A motor beside a robot's turning axis drives the input sleeve of a hollow reducer on that axis. This gear sits on the sleeve. Heights are from a plane 13 mm below the end face of the sleeve's head.

- Head: 220 diameter, end face at 13, eight M8 threads on a 200 circle.
- Pinion: module 2.5, 26 teeth, 160 from the axis, covering heights -3 to 57.
- Step-down 3.9:1.
- The gear's upper end runs in a ball bearing 120 x 150 x 16, between heights 32 and 48.
- A fixed cable tube of 90 diameter passes through the middle with room to spare.
- Torque up to about 330 N m, 770 rpm, in grease.
- The room round the gear is 276 across.
- 300 a year.

At module 2.5, a distance of 160 mm takes 128 teeth in all, so this gear has 102. It is 260 mm across its tips and clears the room by 8 mm a side.

330 N m at a pitch radius of 127.5 mm is 2.6 kN on the teeth. With 28 mm of width that bends them with 2,600 / (28 × 2.5 × 0.45) = 83 MPa. The teeth see many turns, so the gear is 16MnCr5, hobbed and case-hardened.

A recess of 220 mm, 13 mm deep, centres it on the head and leaves a 15 mm web under the M8 screws. A short hub carries the 120 mm bearing seat. Recess and seat are ground last, after hardening has moved them. The 106 mm bore leaves 8 mm round the tube.

CAD program (build123d, mm):

```python
"""Centre gear 1."""

import math
from typing import NamedTuple
from build123d import *

class Thread(NamedTuple):
    pitch: float
    clearance: float
    head_d: float  # ISO 4762; the head is one diameter high
    key: float
    sink_d: float


THREADS = {
    3: Thread(0.5, 3.4, 5.5, 2.5, 6.5), 4: Thread(0.7, 4.5, 7, 3, 8), 5: Thread(0.8, 5.5, 8.5, 4, 10),
    6: Thread(1, 6.6, 10, 5, 11), 8: Thread(1.25, 9, 13, 6, 15), 10: Thread(1.5, 11, 16, 8, 18),
    12: Thread(1.75, 13.5, 18, 10, 20), 16: Thread(2, 17.5, 24, 14, 26), 20: Thread(2.5, 22, 30, 17, 40),
    24: Thread(3, 25, 36, 19, 40),
}


class Bolts(NamedTuple):
    """A bolt circle."""
    size: int
    r: float
    angles: tuple

    def spots(self, centre=(0, 0)):
        return [(centre[0] + self.r * math.cos(math.radians(a)), centre[1] + self.r * math.sin(math.radians(a))) for a in self.angles]


def evenly(count, first=None):
    """Angles of evenly spaced holes; without first they straddle the centre lines."""
    return tuple((180 / count if first is None else first) + 360 * k / count for k in range(count))


class Holes(NamedTuple):
    """Like holes in one face. way points out of the metal; spots are (y, z), (x, z) or (x, y)."""
    way: str
    level: float
    spots: list
    d: float
    depth: float
    thread: int = 0
    thread_depth: float = 0
    sink: tuple = ()  # counterbore: diameter, depth
    reamed: bool = False


def passing(way, level, spots, size, depth, sink=0):
    return Holes(way, level, spots, THREADS[size].clearance, depth, sink=(THREADS[size].sink_d, sink) if sink else ())


BEARINGS = {"6824": (120, 150, 16), "6814": (70, 90, 10), "6014": (70, 110, 20), "6204": (20, 47, 14), "GE40": (40, 62, 28), "RU228": (160, 295, 35)}


class Gear(NamedTuple):
    module: float
    teeth: int
    width: float


BACKLASH = 0.12
WHEEL_1 = Gear(2.5, 102, 28)


class Centre(NamedTuple):
    """How a centre gear sits on the input sleeve of a hollow reducer."""
    gear: Gear
    bore: float  # radius
    recess: tuple  # radius, depth
    bolts: Bolts
    hub: float  # from the gear's face to the bearing
    bearing: str


CENTRE_1 = Centre(WHEEL_1, 53, (110, 13), Bolts(8, 100, evenly(8)), 4, "6824")


def point(axis, spot, level):
    u, v = spot
    return Vector({"X": (level, u, v), "Y": (u, level, v), "Z": (u, v, level)}[axis[-1]])


def towards(way):
    return point(way, (0, 0), -1 if way[0] == "-" else 1)


def seat(way, spot, level, turn=0):
    """The place of a part that stands on a face, with its z along way."""
    return Plane(point(way, spot, level), point(way, (1, 0), 0), towards(way)).location * Rot(Z=turn)


def across(axis, level):
    return {"X": Plane.YZ.offset(level), "Y": Plane.XZ.offset(-level), "Z": Plane.XY.offset(level)}[axis]


def polar(r, angle, centre=(0, 0)):
    return Bolts(0, r, (angle,)).spots(centre)[0]


def chamfered(profile):
    """A profile in which each corner (r, z, c) is broken by c."""
    out = []
    for k, corner in enumerate(profile):
        if len(corner) == 2:
            out.append(corner)
            continue
        for other in (profile[k - 1], profile[(k + 1) % len(profile)]):
            share = corner[2] / math.dist(corner[:2], other[:2])
            out.append((corner[0] + (other[0] - corner[0]) * share, corner[1] + (other[1] - corner[1]) * share))
    return out


def prism(sketch, axis, start, end, draft=0, mode=Mode.ADD):
    """A sketch extruded along an axis; with draft it narrows from start to end."""
    faces = [across(axis, start) * face for face in sketch.faces()]
    if draft:
        add([Solid.extrude_taper(face, point(axis, (0, 0), end - start), draft) for face in faces], mode=mode)
    else:
        extrude(faces, abs(end - start), dir=point(axis, (0, 0), math.copysign(1, end - start)), mode=mode)


def turned(profile, axis="Z", centre=(0, 0), mode=Mode.ADD):
    """A profile of (radius, level) revolved about an axis."""
    section = Face(Wire.make_polygon([point(axis, (centre[0] + r, centre[1]), level) for r, level in chamfered(profile)]))
    revolve(section, Axis(point(axis, centre, 0), towards(axis)), mode=mode)


def drill(*groups, above=2):
    """Cuts groups of holes. Threads stand at their major diameter."""
    for holes in groups:
        steps = [(d / 2, depth) for d, depth in (holes.sink or (0, 0), (holes.thread, holes.thread_depth), (holes.d, holes.depth)) if d]
        profile, reached = [(0, above)], -above
        for r, depth in steps:
            if depth > reached:
                profile += [(r, -reached), (r, -depth)]
                reached = depth
        tool = Solid.revolve(Face(Wire.make_polygon([(r, 0, z) for r, z in [*profile, (0, -reached)]])), 360, Axis.Z)
        add([seat(holes.way, spot, holes.level) * tool for spot in holes.spots], mode=Mode.SUBTRACT)


def toothed(flank, teeth):
    """A gear's outline from one flank: (radius, half angle of the tooth) from root to tip."""
    edges = []
    for middle in evenly(teeth, 0):
        rise, fall = ([polar(r, middle + side * half) for r, half in flank[::-side]] for side in (-1, 1))
        following = polar(flank[0][0], middle + 360 / teeth - flank[0][1])
        edges += [Edge.make_spline([Vector(p) for p in rise]), Edge.make_three_point_arc(rise[-1], polar(flank[-1][0], middle), fall[0]),
                  Edge.make_spline([Vector(p) for p in fall]), Edge.make_three_point_arc(fall[-1], polar(flank[0][0], middle + 180 / teeth), following)]
    return Wire(edges)


def spur_outline(gear):
    """Involute teeth of 20 degrees, with a tooth on +x."""
    pitch = gear.module * gear.teeth / 2
    base = pitch * math.cos(math.radians(20))

    def roll(r):
        angle = math.acos(min(base / r, 1))
        return math.tan(angle) - angle

    half = (math.pi * gear.module / 2 - BACKLASH) / (2 * pitch) + roll(pitch)
    radii = [pitch + gear.module * (0.45 * k - 1.25) for k in range(6)]
    return Face(toothed([(r, math.degrees(half - roll(r))) for r in radii], gear.teeth))


def tip_radius(gear):
    return gear.module * (gear.teeth / 2 + 1)


def centre_profile(centre, outer):
    inside, _, width = BEARINGS[centre.bearing]
    shoulder = centre.gear.width + centre.hub
    return [(centre.bore, centre.recess[1]), (centre.recess[0], centre.recess[1]), (centre.recess[0], 0, 1), (outer, 0), (outer, centre.gear.width), (inside / 2 + 2.5, centre.gear.width),
            (inside / 2 + 2.5, shoulder), (inside / 2 + 0.005, shoulder), (inside / 2 + 0.005, shoulder + width - 0.5, 0.5), (centre.bore, shoulder + width - 0.5)]


def centre_holes(centre):
    return passing("+Z", centre.gear.width, centre.bolts.spots(), centre.bolts.size, centre.gear.width - centre.recess[1])


centre = CENTRE_1

with BuildPart() as part:
    turned(centre_profile(centre, tip_radius(centre.gear) + 1))
    prism(spur_outline(centre.gear), "Z", -1, 80, mode=Mode.INTERSECT)
    drill(centre_holes(centre))

result = part.part
```
